- Leads steam from the top of a kettle jug down through the water to the switch under the floor.
- Datum: table and kettle axis.
- Floor: stainless, 0.6 mm, top face 53 mm up, with a 7.1 mm hole 64 mm from the axis. The tube stands upright there and is welded watertight.
- Switch seal: a silicone boot with a 6.7 mm bore; the tube's foot ends 45 mm up.
- Shell neck: inner radius 47.2 mm at 194.6 mm height; the tube is tacked to it. The underside of the shoulder is 206.4 mm up.
- Lid seal: radius 38 mm at about 201 mm height; keep clear.
- Boiling water reaches 151 mm; the inlet should be at least 25 mm higher.
- Hard water. 200,000 a year.

The tube stands in boiling water all its life and is welded at the floor, so it is stainless 304, 7 mm outside with a 0.5 mm wall. That leaves a 6 mm bore for the steam.

The neck is much narrower than the floor, so a straight upright tube would hit the wall. One bend of 10° on a 40 mm radius is enough. Below it about 30 mm stays straight for the boot and the weld; above it about 120 mm leans in and touches the neck at 194.6 mm, where it can be tacked. Cutting and one bend are all the forming it needs.

The mouth is 200 mm up, 49 mm above the hot water and about 6 mm under the shoulder, where steam gathers. It passes the lid's seal with about 1.6 mm to spare.

The model, in CadQuery:

```python
"""Steam tube.

The origin is the centre of its foot, 45 mm above the table and 64 mm from the kettle's axis, which lies towards -X; Z is up.
"""

from math import cos, radians, sin
import cadquery as cq

STEAM_D = 7
STEAM_WALL = 0.5
STEAM_LEAN = 10
STEAM_BEND = 40

# The upright and the leaning straight of the steam tube.
upright, leaning = 30.4, 119.5


def on_bend(angle):
    """Point of the bend's centre line at an angle from its start."""
    a = radians(angle)
    return STEAM_BEND * (cos(a) - 1), upright + STEAM_BEND * sin(a)


path = (
    cq.Workplane("XZ")
    .moveTo(0, 0)
    .lineTo(0, upright)
    .threePointArc(on_bend(STEAM_LEAN / 2), on_bend(STEAM_LEAN))
    .polarLine(leaning, 90 + STEAM_LEAN)
)

tube = (
    cq.Workplane("XY")
    .circle(STEAM_D / 2)
    .circle(STEAM_D / 2 - STEAM_WALL)
    .sweep(path)
)

result = tube
```
